A reducer stands 81 mm behind a gantry carriage's plate and drives a toothed belt in that gap. I want one piece that spaces it and guards its pulley. Origin: output shaft, at the reducer's face.

The reducer has M8 threads at (48, −8), (48, −48) and (−48, −33); the screws come through the plate. A 30 mm shaft leads to the pulley, 60 mm over its flanges, which lies 53 to 77 mm out; the shaft ends at 80. The 20 mm wide belt leaves toward (−1, −1), its two runs 28 mm either side of that line.

Belt pull reaches about 1 kN. To tighten the belt, reducer and spacer slide 6 mm together on the plate, 3 mm up or down from the place drawn. The plate's top edge lies at y = 18; a 5 mm deck lies on it, 2 mm clear of the spacer. A distance sensor on the next carriage aims at the spacer's +x side, so keep that flat. Expect 80 a year.

I use a solid block of 6061-T6, 120 square and faced to 81 long. It leaves 12 mm outside the outermost screws' centres, gives the sensor a flat side, and holds the reducer square to the plate against the belt's pull.

The pulley's room is milled from the plate side only, 30 deep. That starts 2 mm behind the pulley; the other 51 mm stays solid apart from the screw holes and a 36 mm hole for the shaft. The round pocket is 68 across, 4 mm clear of the flanges.

The block alone doesn't fully guard the pulley: the pocket reaches y = 34, but plate and deck end at 23, so without a cover its top 11 mm is open to the front and 7 mm of the pulley shows. A wall left in the block can't close this, since the pulley goes in from that side. Two M4 threads, 10 deep, at (±42, 46) in the plate side therefore hold a cover. It is a second piece, which I ask for with the block, and the belt mustn't run without it: 1 mm steel sheet, 100 wide, from y = 22 to 58, with 4.5 mm holes over the threads; the cover's lower edge goes behind the deck. With the spacer slid up 3 mm, the deck ends at y = 20 and a 2 mm slit is left below the cover, too narrow for a finger.

For the belt I cut two channels, each 14 wide, instead of one broad opening. The screw at (−48, −33) lies between the two runs, and the land left there supports it over the full 81 mm.

Three plain 9 mm holes pass right through, so the screws clamp plate, housing and reducer in one stack. Sawn square bar needs no mould or weld.

The part in OpenSCAD (millimetres):

```openscad
// Belt housing. The origin is on the output shaft's axis at the plate's side; z runs toward the reducer, whose face is at z = 81.

$fn = 96;
eps = 0.01;

BEAM = 250;
HALF = BEAM / 2;
RAIL_T = 20;
SCREW_PITCH = 100;
PAD_T = 12;
RAIL_MID = HALF + PAD_T + RAIL_T / 2;  // from a beam's centre
BLOCK_HALF = 42;
MOUNTS = [[48, -8], [48, -48], [-48, -33]];
BELT_LEAN = 45;  // degrees from upright
PLATE_X = RAIL_MID + BLOCK_HALF;
Y_GEAR_X = 108;
BELT_HOUSING = 120;
BELT_POCKET = [68, 30];  // diameter, depth
BELT_CHANNEL = 14;
SHAFT_HOLE = 36;
MOUNT_CLEAR = 9;  // M8
COVER_SCREW = 4;
COVER_PITCH = 0.7;
COVER_CORE = 3.3;
COVER_DEPTH = 10;
DRILL_POINT = 0.3;

BELT_HOUSING_L = PLATE_X - Y_GEAR_X;
COVER_SCREWS = [[-42, 46], [42, 46]];  // for the sheet that closes the pocket above the plate and its deck
BELT_WAY = 270 - BELT_LEAN;
BELT_RUNS = [for (side = [-1, 1]) side * (BELT_POCKET[0] - BELT_CHANNEL) / 2];

// Plain holes right through the housing.
module drilled(d, points) {
    for (p = points)
        translate([p[0], p[1], -eps])
            cylinder(d = d, h = BELT_HOUSING_L + 2 * eps);
}

// Blind threaded holes, with the core drill's deeper end and point.
module tapped(d, core, pitch, points, depth) {
    core_depth = depth + 2 * pitch;
    for (p = points)
        translate(p)
            rotate_extrude()
                polygon([
                    [0, -eps],
                    [d / 2, -eps],
                    [d / 2, depth],
                    [core / 2, depth],
                    [core / 2, core_depth],
                    [0, core_depth + DRILL_POINT * core]
                ]);
}

// Room for the pulley, and a channel for each run of the belt.
module belt_pocket() {
    rotate(BELT_WAY) {
        circle(d = BELT_POCKET[0]);
        for (y = BELT_RUNS)
            translate([0, y - BELT_CHANNEL / 2])
                square([BELT_HOUSING, BELT_CHANNEL]);
    }
}

difference() {
    translate([-BELT_HOUSING / 2, -BELT_HOUSING / 2, 0])
        cube([BELT_HOUSING, BELT_HOUSING, BELT_HOUSING_L]);

    translate([0, 0, -eps])
        linear_extrude(BELT_POCKET[1] + eps)
            belt_pocket();

    drilled(MOUNT_CLEAR, MOUNTS);  // reducer
    drilled(SHAFT_HOLE, [[0, 0]]);  // shaft
    tapped(COVER_SCREW, COVER_CORE, COVER_PITCH, [for (p = COVER_SCREWS) [p[0], p[1], 0]], COVER_DEPTH);  // cover
}
```
